When a C-shaped gauge is put over a shaft, something must set the shaft's centre on the measuring axis. This part is that rest. Depths are below the axis.

- Shafts of 50 to 75 mm touch it at depths of 25 to 37.5 mm.
- Their lowest point also wanders sideways, from 6.0 mm on one side of the part's centre line to 6.5 mm on the other.
- Frame: a 5.0 mm hole on that centre line, from the throat's floor at 46.9 down to 72. At 7 mm to one side the floor is only 46 deep.
- An M3 set screw at depth 54 presses squarely on the part from one side.
- The part must not drop out when that screw is merely loosened.
- Load: the gauge's weight, 12 N. Coolant.
- 1,500 a year.

Sideways wander sets the head: 14 mm across with a 0.5 mm chamfer leaves 6.5 mm of flat on each side, just enough. The head is 4.5 mm thick with a 2 mm fillet into the stem. At its lowest, with the face 39.5 mm deep, it still clears the throat's floor.

The stem is 4.9 mm across, and the part is 32 mm long overall. Raised for a 50 mm shaft, the stem still has 10 mm in the hole. The set screw bears on a flat, 0.55 mm deep, so its marks never swell the stem and jam it. The flat is 17.5 mm long, which gives the 3 mm screw 14.5 mm of travel, from 39.5 to 25 mm deep. The flat's ends keep the stem in when the screw is only loosened.

At 12 N no hardening is needed, so it is turned from free-cutting steel 11SMnPb30, the flat milled, then tumbled and blackened.

The model, in FreeCAD:

```python
"""Work stop, with its face at z = 0 and its stem down. STOP_Y, the face at its lowest, and STOP_SCREW_Y are heights from the measuring axis."""

import FreeCAD as App
import Part
from FreeCAD import Vector

STOP_Y = -39.5
STOP_D = 14
STOP_H = 4.5
STOP_FILLET = 2
STOP_BORE, STOP_PLAY, STOP_L, STOP_FLAT = 5, 0.1, 32, 1.9
STOP_RISE = -25 - STOP_Y  # up to a part of 50 mm
STOP_SCREW_Y = -54
SMALL_M = 3
FLAT_TOP, FLAT_L = STOP_SCREW_Y - STOP_Y + SMALL_M / 2, STOP_RISE + SMALL_M  # a flat whose ends stop the stem

stem = STOP_BORE - STOP_PLAY
stem_root = App.BoundBox(-stem, -stem, -STOP_H - 0.1, stem, stem, -STOP_H + 0.1)
flat = Part.makeBox(stem, stem, FLAT_L, Vector(STOP_FLAT, -stem / 2, FLAT_TOP - FLAT_L))

head = Part.makeCylinder(STOP_D / 2, STOP_H, Vector(0, 0, -STOP_H))
head = head.makeChamfer(0.5, [e for e in head.Edges if e.isClosed()])

result = head.fuse(Part.makeCylinder(stem / 2, STOP_L - STOP_H, Vector(0, 0, -STOP_L)))
result = result.makeFillet(STOP_FILLET, [e for e in result.Edges if stem_root.isInside(e.BoundBox)])
result = result.makeChamfer(0.5, [e for e in result.Edges if e.BoundBox.ZMax < -STOP_L + 0.1])
result = result.cut(flat)

Part.show(result)
```
